Please design the load terminal of a breaker pole. It passes 250 A from the end of a brass heater to the customer's cable lug, and may rise 80 K in air at 40 °C.

Sizes are from the centre of the M8 terminal hole, on the lug's face:

- The lug is up to 25 mm wide, comes from below and ends up to 12.5 mm above the hole. The case ends 12.5 mm below the hole.
- The moulded seat is 20.4 mm wide and lies 4 mm behind the lug's face. It holds the M8 nut.
- An M4 screw comes through the seat from behind, 10.3 mm above the hole. It must not stand proud of the lug's face.
- The heater is 18 mm wide. Its flat underside crosses 14 mm above the hole, over the full 4 mm between lug face and seat.

The bolt is retightened in service, and the joint has to stay good for the breaker's life. There are three poles, so 90,000 a year.

Lug, seat and heater lie in line, so a flat piece of copper is enough: 20 × 25.5 × 4 mm, blanked from strip. Its 80 mm² carries 3.1 A/mm², and 3.9 A/mm² beside the M4 hole.

The heater is brazed to the strap's upper end face. The corners there have only a 1 mm radius, which keeps the full 18 mm of edge for the joint. The lower corners are rounded to 2 mm.

The M8 bolt passes through an 8.5 mm hole. The M4 screw from behind finds its thread in the strap itself, so nothing stands on the lug's face. That hole leaves only about 2 mm of copper to the upper edge before tapping. A punch would burst so narrow a strip in 4 mm stock, so the hole is drilled.

Silver plating keeps the bolted joint's resistance low as it ages.

The model, in FreeCAD:

```python
"""Load strap.

The origin lies 12.5 mm below the terminal hole's centre, in the plane of the seat.
y points up toward the heater, z to the front; the lug's face is at z = 4.
"""

import FreeCAD as App
import Part
from FreeCAD import Vector

STRAP_W = 20
STRAP_T = 4
PAD_END = 1
BOLT_Z = 12.5
PAD_SCREW_Z = 22.8
HEATER_Z = 26.5


def round_corners(plate, y, radius):
    """Round the plate's two front-to-back edges at y."""
    edges = [e for e in plate.Edges
             if abs(e.CenterOfMass.y - y) < 1e-6 and abs(e.CenterOfMass.z - STRAP_T / 2) < 1e-6]
    return plate.makeFillet(radius, edges)


holes = [(0, BOLT_Z, 8.5), (0, PAD_SCREW_Z, 4)]

strap = Part.makeBox(STRAP_W, HEATER_Z - PAD_END, STRAP_T, Vector(-STRAP_W / 2, PAD_END, 0))
strap = round_corners(strap, PAD_END, 2)
strap = round_corners(strap, HEATER_Z, 1)
for x, y, diameter in holes:
    strap = strap.cut(Part.makeCylinder(diameter / 2, STRAP_T + 2, Vector(x, y, -1)))

result = strap
Part.show(result)
```
